Design the foot of a robot's welded pedestal, 200 a year, for indoor use in oil mist. From its middle, with x along the machine and y rearward, it carries 60 × 120 mm columns at x = ±270, a 12 mm web between them on y = 0, and gussets reaching y = ±160. It passes 2.4 kN m of fore-and-aft moment to a flat table through M16 screws from below at x = 0 and ±350, y = ±140, located by 8 mm dowels at (±226, 25). Thirteen cables, up to 8 mm thick, enter from above through a connector at (−140, 60), which needs a 112 × 37 mm opening and M4 screws at (±65, ±16) from its middle. They leave upward at (−170, −40) through a cuff made for a 48 mm hole in a 6 mm wall. A moving hand passes at y = −186.

The cables must cross from behind the web to the front while the underside stays flat on the table. I run them inside the plate, which makes it 30 mm thick. A trench 56 mm wide and 24 mm deep leaves the 6 mm roof that the cuff needs. A 3.5 mm recess around it takes a screwed lid, and 20.5 mm remains for two layers of cable.

S235 welds well to the columns. The plate is plasma cut to 800 × 360 mm, which keeps its front edge 6 mm clear of the hand, and the trench and recess are milled from below. A 1 mm chamfer cleans up the cut rim.

Tipping about the front edge loads the rear screws with 2,400 / 0.32 = 7.5 kN, or 2.5 kN each if they share it evenly. Their threads are 19 mm deep and the drilled holes stop almost 3 mm below the top, so no oil gets through.

CAD program (build123d, mm):

```python
"""Base plate. The cables pass under the web in a trench, from the connector's window to the conduit."""

import math
from build123d import *

XP = (1, 0, 0)
YP = (0, 1, 0)
ZP = (0, 0, 1)
ZN = (0, 0, -1)
BOTH = (-1, 1)
CUT = Mode.SUBTRACT
PITCH = {3: 0.5, 4: 0.7, 5: 0.8, 6: 1, 8: 1.25, 16: 2}
LEAD = 0.5  # lead-in chamfer
CORNER_R = 2
BASE_L, BASE_W, BASE_T = 800, 360, 30
BASE_CHAMFER = 1  # more than the plasma cut wanders
ANCHORS = [(x, s * 140, 0) for x in (-350, 0, 350) for s in BOTH]  # M16, tapped from below
BASE_DOWELS = [(s * 226, 25) for s in BOTH]  # behind the web; they locate it on the host's table
PORT_X = 170
CONDUIT_Y = -40
INLET_AT = (-140, 60)
INLET_WINDOW = (112, 37)
INLET_SCREW = (65, 16)
TRENCH_W = 56
TRENCH_H = 24
CUFF_D = 48
LID = ((-212, -68), (-82, 92))
LID_RECESS = 3.5
LID_EDGE = 7


def about(size, middle=0):
    return middle - size / 2, middle + size / 2


def row(count, pitch, middle=0):
    return [middle + (k - (count - 1) / 2) * pitch for k in range(count)]


def on(axis, level, points):
    """Points of a pattern on the plane that stands square to the axis at that level."""
    return [{"x": (level, u, v), "y": (u, level, v), "z": (u, v, level)}[axis] for u, v in points]


def facing(points, way):
    return [Plane(p, z_dir=way).location for p in points]


def outline(points):
    """A face through corners (u, v), or (u, v, radius) where they are rounded."""
    ends = []
    for before, here, after in zip(points[-1:] + points[:-1], points, points[1:] + points[:1]):
        p = Vector(*here[:2])
        if len(here) == 2:
            ends.append((p,))
            continue
        a, b = (Vector(*before[:2]) - p).normalized(), (Vector(*after[:2]) - p).normalized()
        half = math.radians(a.get_angle(b)) / 2
        reach = here[2] / math.tan(half)
        ends.append((p + a * reach, p + (a + b).normalized() * (here[2] / math.sin(half) - here[2]), p + b * reach))
    edges = [Edge.make_three_point_arc(*e) for e in ends if len(e) == 3]
    edges += [Edge.make_line(a[-1], b[0]) for a, b in zip(ends, ends[1:] + ends[:1]) if (a[-1] - b[0]).length > 1e-6]
    return Face(Wire(edges))


def panel(u, v, r=0):
    return outline([(a, b, r) if r else (a, b) for a, b in ((u[0], v[0]), (u[1], v[0]), (u[1], v[1]), (u[0], v[1]))])


def slab(axis, span, *faces, mode=Mode.ADD):
    """Extrudes sketches along an axis: they are drawn in (y, z) for x, (x, z) for y and (x, y) for z."""
    plane = {"x": Plane.YZ.offset(span[0]), "y": Plane.XZ.offset(-span[0]), "z": Plane.XY.offset(span[0])}[axis]
    way = {"x": XP, "y": YP, "z": ZP}[axis]
    extrude(Sketch([plane * f for face in faces for f in face.faces()]), amount=span[1] - span[0], dir=way, mode=mode)


def bore(points, way, steps):
    """Holes of one half section, (diameter, depth), that go in from faces looking toward way."""
    section = [(0, 0), *((d / 2, -z) for d, z in steps)]
    tool = Solid.revolve(Plane.XZ * outline(section + [(0, -steps[-1][1])] * bool(steps[-1][0])), 360, Axis.Z)
    add([place * tool for place in facing(points, way)], mode=CUT)


def drill(points, way, d, depth):
    bore(points, way, [(d, 0), (d, depth)])


def ream(points, way, d, depth):
    bore(points, way, [(d + 2 * LEAD, 0), (d, LEAD), (d, depth)])


def tap(points, way, m, depth):
    """A blind tapped hole, drilled two pitches deeper."""
    core, deep = round(m - PITCH[m], 1), depth + 2 * PITCH[m]
    bore(points, way, [(m, 0), (m, depth), (core, depth), (core, deep), (0, deep + 0.3 * core)])


INLET_SCREWS = [(INLET_AT[0] + s * INLET_SCREW[0], INLET_AT[1] + t * INLET_SCREW[1]) for s in BOTH for t in BOTH]
LID_SCREWS = [(x - s * LID_EDGE, y) for x, s in zip(LID[0], BOTH) for y in row(3, (LID[1][1] - LID[1][0]) / 2 - LID_EDGE, sum(LID[1]) / 2)]

window = [about(size, middle) for size, middle in zip(INLET_WINDOW, INLET_AT)]
with BuildPart() as plate:
    slab("z", (0, BASE_T), panel(about(BASE_L), about(BASE_W), CORNER_R))
    chamfer(plate.edges().filter_by(Plane.XY), BASE_CHAMFER)
    slab("z", (0, LID_RECESS), panel(*LID, 8), mode=CUT)
    slab("z", (0, TRENCH_H), panel(about(TRENCH_W, -PORT_X), (CONDUIT_Y - TRENCH_W / 2, window[1][1] + 2), 8), mode=CUT)
    slab("z", (0, BASE_T), panel(*window, 4), mode=CUT)
    drill([(-PORT_X, CONDUIT_Y, BASE_T)], ZP, CUFF_D, BASE_T - TRENCH_H)
    tap(ANCHORS, ZN, 16, 19)
    ream(on("z", 0, BASE_DOWELS), ZN, 8, BASE_T)
    tap(on("z", LID_RECESS, LID_SCREWS), ZN, 4, 7)
    tap(on("z", BASE_T, INLET_SCREWS), ZP, 4, 10)

result = plate.part
```
